Design the disc that carries three swinging blades under a robotic mower and spins at 3,500 rpm. Datum: the hub's seat and axis, with up positive.

The hub above offers a 42 mm flange, a 14 mm pilot reaching down 2.5 mm, and three M4 threads, 5 mm deep, at 15 mm radius. The shaft's own screw head ends at −6.3 mm.

Blades pivot at 66 mm radius, 120° apart, and reach 23.5 mm beyond their pivots. Their M4 screws have a 6 mm shoulder that stops at −7.7 mm; each passes a brass insert, 5 mm across and 6 mm long, into a lock nut, 7 mm across flats and 5 mm high. The owner changes blades from below with one key.

Each pivot pulls outward with about 65 N, blade and fixings together; motor torque peaks at 0.35 N m. Stay within 90 mm radius and 8 mm above the seat. Wet grass and stones; 30,000 a year.

Glass-filled nylon, moulded, is stiff and tough enough: 65 N over an insert of 5 × 6 mm is only 2.2 MPa.

The plate is 3 mm thick and dished. Its middle sits on the hub, and from 39 mm radius outward its underside lies at −7.7 mm, where the blade shoulders stop. That puts the middle's underside 4.7 mm higher, so the heads of the hub and shaft screws stay above the outer plate's underside and don't drag in the grass.

The disc ends at 78 mm radius, which leaves the blades' ends free to cut. A raised lip round the edge and six ribs stiffen it.

Each pivot has an 11.4 mm boss with the insert below and a hexagonal trap above. The trap stops the nut from turning, and three small crush ribs keep it from dropping out while the owner changes a blade from below.

The part in CadQuery (millimetres):

```python
"""Cutting disc. It turns about z, with up positive; the hub's seat, the brief's datum, lies at z = 69."""

import math
import cadquery as cq

M4_CLEAR, NUT_FLATS = 4.5, 7
DRAFT = math.tan(math.radians(1))
BLADES = 3
PIVOT_R = 66
DISC_R, DISC_Z, DISC_SEAT_Z, DISC_BOLTS, INSERT_L = 78, 61.3, 69, 15, 6
CRUSH_D, CRUSH_H, CRUSH = 1, 3, 0.15  # three crush ribs in each trap keep the lock nut there while its blade is changed
HUB_PILOT_D = 14


def boss(x, y, root, tip, d, draft=DRAFT * 0.7):
    """A drafted post, d across at its tip."""
    return cq.Solid.makeCone(d / 2 + draft * (tip - root), d / 2, tip - root, cq.Vector(x, y, root))


def rib(r0, r1, root, tip, t=1.6, draft=DRAFT * 0.6):
    """A drafted rib along x from r0 to r1, t thick at its tip."""
    grow = 2 * draft * (tip - root)
    return (
        cq.Workplane("XY", origin=((r0 + r1) / 2, 0, root))
        .rect(r1 - r0 + grow, t + grow)
        .workplane(offset=tip - root)
        .rect(r1 - r0, t)
        .loft(ruled=True)
    )


def polar(r, degrees):
    return r * math.cos(math.radians(degrees)), r * math.sin(math.radians(degrees))


def ring_of(count, r, start=0):
    return [polar(r, start + 360 * k / count) for k in range(count)]


seat, rim = DISC_SEAT_Z, DISC_Z + 3
pivots = ring_of(BLADES, PIVOT_R)

disc = (
    cq.Workplane("XZ")
    .polyline([
        (HUB_PILOT_D / 2 + 0.1, seat),
        (27, seat),
        (39, rim),
        (DISC_R - 2.4, rim),
        (DISC_R - 2.2, rim + 3),
        (DISC_R, rim + 3),
        (DISC_R - 0.1, DISC_Z + 1),
        (DISC_R - 1, DISC_Z),
        (38.4, DISC_Z),
        (26.4, seat - 3),
        (HUB_PILOT_D / 2 + 0.1, seat - 3),
    ])
    .close()
    .revolve(360, (0, 0, 0), (0, 1, 0))
)

for x, y in pivots:
    disc = disc.union(boss(x, y, rim - 1, DISC_Z + INSERT_L + 4, 11.4))

spoke = rib(34, DISC_R - 1.2, rim - 0.5, rim + 2.6, 1.8)
for a in range(0, 360, 60):
    disc = disc.union(spoke.rotate((0, 0, 0), (0, 0, 1), a))

# traps for the blade screws' lock nuts
traps = (
    cq.Workplane("XY", origin=(0, 0, DISC_Z + INSERT_L))
    .pushPoints(pivots)
    .polygon(6, 2 * (NUT_FLATS + 0.1) / math.sqrt(3))
    .extrude(5)
)
disc = disc.cut(traps)

for x, y in pivots:
    for u, v in ring_of(3, (NUT_FLATS + CRUSH_D) / 2 - CRUSH, 90):
        disc = disc.union(boss(x + u, y + v, DISC_Z + INSERT_L, DISC_Z + INSERT_L + CRUSH_H, CRUSH_D))

pivot_bores = cq.Workplane("XY", origin=(0, 0, DISC_Z)).pushPoints(pivots).circle(5 / 2).extrude(INSERT_L)
bolt_bores = (
    cq.Workplane("XY", origin=(0, 0, seat - 4))
    .pushPoints(ring_of(3, DISC_BOLTS, 60))
    .circle(M4_CLEAR / 2)
    .extrude(4)
)

result = disc.cut(pivot_bores).cut(bolt_bores)
```
